- Shaft end for the idle end of a roller brush turning at 250 rpm.
- Datum: the end of the brush's tube; plus is outwards.
- Tube: 35 mm outside, 30 inside, with a 6 mm cross hole at -8. A spring pin goes through it and through a collar outside.
- Bearing: 15 × 28 × 7, sealed, from +30 to +37. Its inner ring measures 19.2 outside and is kept by a standard circlip. The outer ring must stay free to slide.
- The housing's floor is at +47, with a 24 mm bore beyond the bearing.
- Load: 60 N across the axis at the bearing; the motor drives the other end.
- Sprayed with demineralised water all day.
- One per robot, 100 robots a year.

Demineralised water and a bearing seat call for stainless steel; 303 turns well and needs only passivating.

A 29.8 plug reaches 36 mm into the tube, long enough to hold the stub straight, and the 6 mm pin crosses it 8 mm in. A 35 mm flange, 4 thick, stops against the tube's end and sets the bearing's place.

From there an 18 mm neck runs to +30. Its shoulder is smaller than the 19.2 inner ring, so it touches neither seal nor outer ring. The journal is 15.01 for a press fit. Behind the bearing comes a 14.3 groove for the circlip, and the end at +42 stays 5 mm clear of the housing's floor.

Strength decides nothing: 60 N × 29.5 mm on the 18 mm neck gives 3 MPa. I turn the plug first, then hold it to turn the journal.

CAD program (OpenSCAD, mm):

```openscad
// Brush stub.

$fn = 96;

SHOULDER_D = 18;
BEARING_BORE = 15;
BEARING_W = 7;
JOURNAL = BEARING_BORE + 0.01;
CLIP_15 = [14.3, 1.0, 1.1];
BRUSH_TUBE_D = 35;
BRUSH_TUBE_WALL = 2.5;
COLLAR_W = 16;
PIN_D = 6;
PLUG_IN = 36;
STUB_FLANGE = 4;
STUB_NECK = 30;
STUB_OUT = 42;

PLUG_D = BRUSH_TUBE_D - 2 * BRUSH_TUBE_WALL - 0.2;

function toward(from, to, distance) = from + distance * (to - from) / norm(to - from);

// Half section about z from [diameter, z] or [diameter, z, chamfer].
module half_section(points) {
    n = len(points);
    flat = [for (p = points) [p[0] / 2, p[1]]];
    polygon([
        for (k = [0 : n - 1])
            each len(points[k]) == 3
                ? [for (other = [flat[(k + n - 1) % n], flat[(k + 1) % n]])
                    toward(flat[k], other, points[k][2])]
                : [flat[k]]
    ]);
}

module clip_groove(shaft, clip, start, way) {
    groove = clip[0];
    end = start + way * clip[2];
    rotate_extrude()
        half_section([[groove, start], [shaft + 1, start], [shaft + 1, end], [groove, end]]);
}

difference() {
    rotate_extrude()
        half_section([
            [0, -PLUG_IN],
            [PLUG_D, -PLUG_IN, 1],
            [PLUG_D, 0],
            [BRUSH_TUBE_D, 0],
            [BRUSH_TUBE_D, STUB_FLANGE, 0.5],
            [SHOULDER_D, STUB_FLANGE],
            [SHOULDER_D, STUB_NECK, 0.3],
            [JOURNAL, STUB_NECK],
            [JOURNAL, STUB_OUT, 0.8],
            [0, STUB_OUT]
        ]);

    clip_groove(BEARING_BORE, CLIP_15, STUB_NECK + BEARING_W, 1);

    translate([0, 0, -COLLAR_W / 2])
        rotate([90, 0, 90])
            cylinder(d = PIN_D, h = 2 * PLUG_D, center = true);
}
```
